In a fibre splicer, a V-groove block must move by at least 0.1 mm each way along a line at 45 degrees, without play. The origin is the fibre's axis, with y across it and z up; x = 0 is the middle of the pusher. The block is 8 x 5 x 4 mm with its top at z = 0, and spans x = -7 to 1. A frame lies at z = -19. It has 1.75 mm screw holes at x = 0, y = -23.8 and -18.8, and posts 2.4 mm thick and 2.5 mm high at x = 6, y = -24.3 and -18.5. A 5 mm pusher at y = 14 has its top at z = -16.5; it works 0.3 mm each way and can reach 0.9 mm. A return spring of 3 mm inside diameter, at y = 22, presses down from z = -8 and needs 5 mm of length. The air may be damp. Each splicer has two; 6,000 are needed a year.

Sliding guides have play, so the groove stands on an arm that bends at a thin web. The web lies at y = z = -14.5, on the 45 degree line through the fibre, so the groove moves square to that line.

The groove is 20.5 mm from the web and the pusher 28.5 mm. Thus 0.3 mm of push moves the groove 0.22 mm, twice what is asked.

The web is 0.8 mm thick and 3 mm long. At the pusher's 0.9 mm limit it bends 0.032 rad, a surface strain of 0.032 x 0.8 / (2 x 3) = 0.4%, which PBT-GF30 stands. This resin also hardly swells in damp air, which would shift the groove.

It is injection moulded, parted in the plane of the profile. Arm and upright are about 2.5 mm thick and form a stiff triangle. Lips locate the block with 0.1 mm for glue on each side.

Two screws hold the foot. A wing beside it is bonded over the posts, which keeps the groove from being turned. A 2.6 mm peg centres the spring.

The part in CadQuery (millimetres):

```python
"""Flexure. Foot, thin web and an arm at 45 degrees up to the groove's seat; the beam runs on to the pusher and the spring."""

import cadquery as cq

LOW_DRAFT = 0.6
SMALL_CLEAR = 2.4
GLUE = 0.1
FRAME_TOP = -19
ALIGN_AT = (10, 14)
PUSHER_TOP = -16.5
FLEXURE, FLEXURE_W, BEAM_TOP, FLEXURE_SCREWS, RETURN_Y = -14.5, 6, -13, (-23.8, -18.8), 22
FLEXURE_POST, FLEXURE_POSTS = (2.5, 2.5), [(6, -24.3), (6, -18.5)]
GROOVE_BLOCK = (8, 5, 4)

seat, w = -GROOVE_BLOCK[2], GROOVE_BLOCK[1] / 2 + GLUE
foot, under = FLEXURE - 1.5, 2 * FLEXURE - BEAM_TOP

profile = [
    (-26.8, FRAME_TOP), (foot, FRAME_TOP), (foot, FLEXURE - 0.4), (FLEXURE + 1.5, FLEXURE - 0.4), (FLEXURE + 1.5, under),
    (ALIGN_AT[1] - 3, under), (ALIGN_AT[1] - 2.2, PUSHER_TOP), (ALIGN_AT[1] + 2.2, PUSHER_TOP), (ALIGN_AT[1] + 3, under), (RETURN_Y + 3, under),
    (RETURN_Y + 3, BEAM_TOP), (4, BEAM_TOP), (4, seat + 1), (w, seat + 1), (w, seat), (-w, seat), (-w, seat + 1), (-4, seat + 1), (-4, seat),
    (BEAM_TOP, BEAM_TOP), (BEAM_TOP, FLEXURE + 0.4), (foot, FLEXURE + 0.4), (foot, BEAM_TOP), (-26.8, BEAM_TOP),
]
window = [(-9.5, BEAM_TOP), (1.5, BEAM_TOP), (1.5, -6.5), (-3, -6.5)]

flexure = (
    cq.Workplane("YZ")
    .polyline(profile).close()
    .polyline(window).close()
    .extrude(FLEXURE_W / 2, both=True)
)
spring_peg = cq.Workplane("XY", origin=(0, RETURN_Y, BEAM_TOP)).circle(2.6 / 2).extrude(1.5)

# this wing is bonded on two posts of the frame, which keep the groove from being turned
wing = (
    cq.Workplane("YZ", origin=(FLEXURE_W / 2, 0, 0))
    .moveTo(-26.8, FRAME_TOP)
    .rect(foot + 26.8, FLEXURE_POST[1], centered=False)
    .extrude(FLEXURE_POSTS[0][0] + 2.6 - FLEXURE_W / 2, taper=LOW_DRAFT)
)

bottom = cq.Workplane("XY", origin=(0, 0, FRAME_TOP))
posts = bottom.pushPoints(FLEXURE_POSTS).circle(FLEXURE_POST[0] / 2).extrude(FLEXURE_POST[1])
screws = bottom.pushPoints([(0, y) for y in FLEXURE_SCREWS]).circle(SMALL_CLEAR / 2).extrude(6)

result = flexure.union(spring_peg).union(wing).cut(posts).cut(screws)
```
